Weight plates on an exercise lever hang on a level peg, a round tube of 20 mm outside diameter. Something must keep them from walking off the end when the lever swings or is dropped. Please design that retainer.

The plates are 146 mm across and have 30 mm bores. One to five may be loaded, so the retainer has to hold at any place along the peg, right against the outermost plate. Therapists take it off and refit it many times a day, by hand. A bought star knob does the clamping: 25 mm across, with an M6 stud 15 mm long. The knob must not rub on the plates.

The peg stays level, so there is no steady push, only jolts. 1,200 a year.

The retainer is a plain ring clamped by the knob's stud, so it can stop anywhere on the peg. Its 20.5 mm bore slides on easily. At 40 mm outside it can't enter a 30 mm plate bore.

It is 20 mm wide, long enough to sit straight on the peg. The knob is wider than that: centred, its 12.5 mm radius would reach 2.5 mm past the ring's face and rub on the plate. The tapped hole is therefore 4 mm off the middle. With that side turned outward, the knob stays 1.5 mm behind the inner face.

Aluminium 6061-T6 keeps the ring light in the hand and turns quickly. The M6 thread runs through one wall only, nearly 10 mm deep, which is generous for a hand-tightened stud in aluminium. Both ends have 1 mm chamfers.

CAD program (CadQuery, mm):

```python
"""Keeper ring."""

import cadquery as cq

M6 = 6
KEEPER_D, KEEPER_W, KEEPER_BORE = 40, 20, 20.5  # a clamp collar, wider than the plates' bore
KEEPER_KNOB_AT = 4

keeper_blank = (
    cq.Workplane("XY")
    .circle(KEEPER_D / 2)
    .extrude(KEEPER_W / 2, both=True)
    .edges("%CIRCLE")
    .chamfer(1)
    .faces(">Z")
    .workplane()
    .hole(KEEPER_BORE)
)

knob_hole = (
    cq.Workplane("XZ", origin=(0, 0, KEEPER_KNOB_AT))
    .circle(M6 / 2)
    .extrude(-KEEPER_D / 2)
)

result = keeper_blank.cut(knob_hole)
```
